- Sits on the open end of a toothed-belt pulley in a robot's wrist. It keeps the belt from running off and holds the pulley on its shaft.
- Pulley, from its end face inward: teeth 69.9 mm across and 22 mm wide, then a fixed rim 76 mm across. The belt is 20 mm wide.
- The pulley's bore is 20 mm. The shaft ends 2 mm below the pulley's end face and has a central M8 thread.
- The M8 button-head screw has a head 14 mm across and 4.4 mm high.
- A fixed cover lies 9 mm beyond the pulley's end face.
- Turns at up to 3,000 rpm, dry, under the cover.
- 2,400 a year.

A plain washer-like disc does both jobs. At 76 mm across it matches the pulley's fixed rim and stands 3 mm above the teeth all round, so the belt runs between two equal flanges.

Because the shaft ends 2 mm short, the screw presses the disc on the pulley and not on the shaft, and so clamps the pulley home. The disc has to bridge the 20 mm bore under a 14 mm head, which calls for real thickness. The cover sets the other limit: 9 mm less 4.4 for the head leaves 4.6. A 3 mm sheet keeps 1.6 mm of running clearance.

That thickness doesn't bear the usual 25 N m on an M8 screw, which pulls with 25 / (0.2 x 0.008) = 15,600 N. Pressed at the head's edge and held up at the bore's, the disc begins to yield round its hole at about 4,600 N, and would dish into the bore. So tighten the screw to 6 N m only, with threadlocker. It then pulls with about 3,750 N and stresses the disc to about 190 MPa, against the 235 MPa of S235. This is enough to hold the pulley endways, as a key in its bore carries the torque.

The hole is 9 mm for the M8 screw. Laser-cut S235 needs no further machining, and zinc plating protects it.

CAD program (FreeCAD, mm):

```python
"""Pulley disc."""

import FreeCAD as App
import Part
from FreeCAD import Vector

CLEAR = {3: 3.4, 4: 4.5, 5: 5.5, 6: 6.6, 8: 9, 10: 11, 12: 13.5, 16: 17.5, 20: 22, 24: 26}
PULLEY_RIM = 76

PULLEY_DISC_T = 3

plate = Part.makeCylinder(PULLEY_RIM / 2, PULLEY_DISC_T)
bore = Part.makeCylinder(CLEAR[8] / 2, PULLEY_DISC_T + 2, Vector(0, 0, -1))

result = plate.cut(bore)
Part.show(result)
```
